A hobby wheel has to be driven by a gearmotor with a plain D shaft. This part connects the two on a small balancing robot. Distances run outward from the motor's mounting face.

- The motor's boss ends at 6 mm.
- Shaft: 5.98 mm across, 5.4 mm over its flat. The flat runs from 6.5 mm to the shaft's end at 22 mm.
- Wheel: a hexagon socket, 11.95 mm across flats and 6 mm deep, whose floor must sit at 30.5 mm. An M4 screw comes through that floor and reaches 6.5 mm inward.
- The rim surrounds everything out to the socket, so nothing on the shaft can be tightened once the wheel is on.
- The wheel must run true and without free turn.
- Torque up to 0.6 N m both ways; 50 N across the shaft at 22.5 mm.
- 20 a year.

The wheel's socket asks for a 12 mm hexagon, and brass C360 is sold as bar in that size. The bar's own flats become the drive, 0.05 mm larger than the socket, so the wheel is a push fit without play. Drawn bar may be up to 0.11 mm under size (h11), which would leave the wheel 0.06 mm loose, so the bar is measured first and used only if it has at least 11.97 mm across flats. Brass also turns and taps cleanly.

The hub is 24 mm long, from 6.5 to 30.5 mm, and clears the boss by 0.5 mm. A reamed 6 mm bore, 16.2 mm deep, takes 15.5 mm of shaft. Beyond it the hole narrows to an M4 thread for the wheel's screw.

Two M3 set screws bear on the shaft's flat, 4.5 and 10.5 mm from the inner end. At 0.6 N m each is pushed with about 600 / (2 × 1.0) = 300 N, which 3 mm of thread in brass can hold. They are tightened before the wheel goes on, with medium-strength thread-locker, because the torque keeps reversing and they are out of reach afterwards.

Both ends are chamfered, which leads the hexagon into its socket.

The part in OpenSCAD (millimetres):

```openscad
// Hub. Bored for the gearmotor's 6 mm D shaft; two set screws bear on the flat.
//
// z = 0 is the hub's inner end, 6.5 mm from the motor's mounting face; z points outward.

$fn = 96;

SHAFT_D = 6;
HUB_AF = 12;
HUB_L = 24;
HUB_LAND = 11.5;
HUB_CHAMFER = 1.5;
HUB_BORE_L = 16.2;
HUB_DRILL_D = 5.8;
HUB_DRILL_L = 17;
HUB_SET_SCREWS = [4.5, 10.5];
M3 = 3;
M4 = 4;

function drill_point(d) = d / 2 / tan(59);

land = HUB_LAND / 2;
bevel = HUB_CHAMFER;

module hub() {
    difference() {
        intersection() {
            linear_extrude(HUB_L)
                circle(r = HUB_AF / 2 / cos(30), $fn = 6);
            rotate_extrude()
                polygon([
                    [SHAFT_D / 2 + 0.3, 0],
                    [land, 0],
                    [land + bevel, bevel],
                    [land + bevel, HUB_L - bevel],
                    [land, HUB_L],
                    [M4 / 2 + 0.2, HUB_L],
                    [M4 / 2, HUB_L - 0.2],
                    [M4 / 2, HUB_DRILL_L + drill_point(HUB_DRILL_D - M4)],
                    [HUB_DRILL_D / 2, HUB_DRILL_L],
                    [HUB_DRILL_D / 2, HUB_BORE_L],
                    [SHAFT_D / 2, HUB_BORE_L],
                    [SHAFT_D / 2, 0.3]
                ]);
        }
        for (z = HUB_SET_SCREWS)
            translate([0, 0, z])
                rotate([-90, 0, 0])
                    cylinder(h = HUB_AF, d = M3);
    }
}

hub();
```
